At the rear of a gas range's cooktop, hot oven exhaust and warm air from under the top come up through an opening that has to be covered without being closed. Measured forward from the rear panel's outer face, the opening runs from 8 to 58 mm and is 672 mm wide. The flue's mouth, with a bore of 108 x 28 mm, ends in it 180 mm right of centre and 6 mm above the cooktop. The panel offers M4 threads at ±110 and ±330 mm, 9 mm up. Grates and griddle begin 82 mm forward, and pans that stand 30 mm above the cooktop may overhang the cover. The range is 762 mm wide at most. Spills and wiping are daily; 100,000 a year.

Pans may overhang, so the cover stays 28 mm high. It reaches about 64 mm forward, past the opening's front edge, and takes the full 762 mm of width.

I draw it in two steps from 0.8 mm low-carbon steel and enamel it, since exhaust and grease would spoil paint. Drawing wants sloping walls: the ends lean 12 degrees, and the front leans back 14 mm over its height. Slots are pierced afterwards.

Over the flue, a 110 x 12 mm slot in the crown and a 110 x 16 mm slot in the front together open about 3,060 mm², as much as the flue's 3,024 mm² bore. The slots are repeated on the left for looks and for the air from under the top. A row of narrow slots along the rear adds area. Four 4.5 mm holes in the rear wall meet the panel's threads, so no screw shows from the front.

CAD program (CadQuery, mm):

```python
"""Vent trim. x = 0 is the middle of the range and z = 0 the cooktop; y runs rearward, and the rear panel's outer face is at y = 328.8."""

import cadquery as cq

WIDTH = 762
T = 0.8
CLEAR = 4.5


def mirrored(*points):
    return [(s * x, y) for x, y in points for s in (-1, 1)]


REAR_Y = 328
TRIM_FRONT, TRIM_BROW, TRIM_STEP, TRIM_REAR, TRIM_H = 265, 279, 315, REAR_Y + 2 * T, 28
TRIM_SCREWS = mirrored((110, 9), (330, 9))


def across(y):
    """The upright plane at y, with x to the right and z up."""
    return cq.Plane.XZ((0, y, 0))


def windows(plane, points, size, reach=3):
    """Cutters for windows (width, height, corner radius) that reach to both sides of the plane."""
    w, h, r = size
    return (
        cq.Workplane(plane)
        .pushPoints(points)
        .box(w, h, 2 * reach)
        .edges(cq.selectors.ParallelDirSelector(plane.zDir))
        .fillet(r)
    )


CROWN, BROW = cq.Plane.XY((0, 0, TRIM_H)), across((TRIM_FRONT + TRIM_BROW) / 2)
VENTS = [(181, 110), (301, 104)]  # middle and length of the main slots
TRIM_CUTS = [
    *[(CROWN, mirrored((x, 294.5)), (w, 12, 3)) for x, w in VENTS],
    *[(CROWN, mirrored((x, 322.5)), (w, 6.5, 2.5), 4) for x, w in [(64, 82)] + [(148 + 82 * k, 76) for k in range(3)]],
    (BROW, [(0, TRIM_H / 2)], (100, 16, 3), 6),
    *[(BROW, mirrored((x, TRIM_H / 2)), (w, 16, 3), 6) for x, w in [(85, 43)] + VENTS],
]

form = (
    cq.Workplane("YZ", origin=(-WIDTH / 2, 0, 0))
    .polyline([
        (TRIM_FRONT, 0),
        (TRIM_REAR, 0),
        (TRIM_REAR, TRIM_H - 2),
        (TRIM_STEP + 2, TRIM_H - 2),
        (TRIM_STEP - 2, TRIM_H),
        (TRIM_BROW, TRIM_H),
    ])
    .close()
    .extrude(WIDTH)
    .edges("|X")
    .filter(lambda e: abs(e.Center().y - TRIM_STEP) < 3)
    .fillet(3)
)

# The ends lean inward by 12 degrees
form = form.intersect(cq.Workplane("XY").rect(WIDTH, 900).extrude(TRIM_H + 1, taper=12))
form = form.edges().filter(lambda e: 5 < e.Center().z < TRIM_H - 5).fillet(5)
form = form.edges().filter(lambda e: e.Center().z > TRIM_H - 3).fillet(2.4)

result = form.faces("<Z").shell(-T)
for cut in TRIM_CUTS:
    result = result.cut(windows(*cut))

screw_holes = cq.Workplane(across(TRIM_REAR)).pushPoints(TRIM_SCREWS).circle(CLEAR / 2).extrude(3, both=True)
result = result.cut(screw_holes)
```
